The front bearing of a servo motor sits in a pocket in the end bracket, and its outer ring must be held there without play. Take the ring's rear face as the datum; sizes in mm.

- Bearing: 47 outside. The ring's flat rear face runs from 40.5 to about 45.8 in diameter; inside that are the shield and turning parts.
- The pocket's rim lies 0.25 in front of the datum.
- The bracket has three 3.4 holes, evenly spaced on a 55 circle. In the finished motor they can be reached only from the front, where the screws' heads seat 16.6 in front of the datum.
- Room: a bore of 68.8, and 4 behind the datum before the winding's resin.
- The shaft through the part is 25.8 across.
- Shaft thrust is 147 N either way.
- 20,000 a year.

A flat ring does the job, so it is blanked and pierced from 3 mm S355, then tapped and zinc-plated. The 1 mm of room left behind it is too little for a nut, 2.4 mm high, so the three M3 threads are in the plate itself and the screws come from the front.

The 42 mm bore clears the shield and still bears on the ring's flat face. The outside is 64, loose in the 68.8 bore, since the screws place it.

Thickness follows from the tightening. At 0.8 N m each M3 screw pulls about 1.3 kN, 4.6 mm outside the bearing's flat. That twists the ring to 4000 x 4.6 / 2π = 2900 N mm, or about 240 MPa at the screw holes, against 355. The plate dishes by an estimated 0.15 mm at its edge, less than the 0.25 mm to the pocket's rim, so the whole force stays on the bearing, far above the thrust. Screws M3 x 20 end 20 - 16.6 = 3.4 mm behind the datum, so their tips still fit in the 4 mm of room.

The model, in CadQuery:

```python
"""Bearing plate."""

import math
import cadquery as cq

PLATE_D = 64
PLATE_BORE = 42
PLATE_T = 3
PLATE_PCD = 55
PLATE_ANGLES = (90, 210, 330)


def polar(radius, angle):
    return radius * math.cos(math.radians(angle)), radius * math.sin(math.radians(angle))


plate = (
    cq.Workplane("XY")
    .circle(PLATE_D / 2)
    .circle(PLATE_BORE / 2)
    .pushPoints([polar(PLATE_PCD / 2, a) for a in PLATE_ANGLES])  # M3
    .circle(1.5)
    .extrude(PLATE_T)
)

result = plate
```
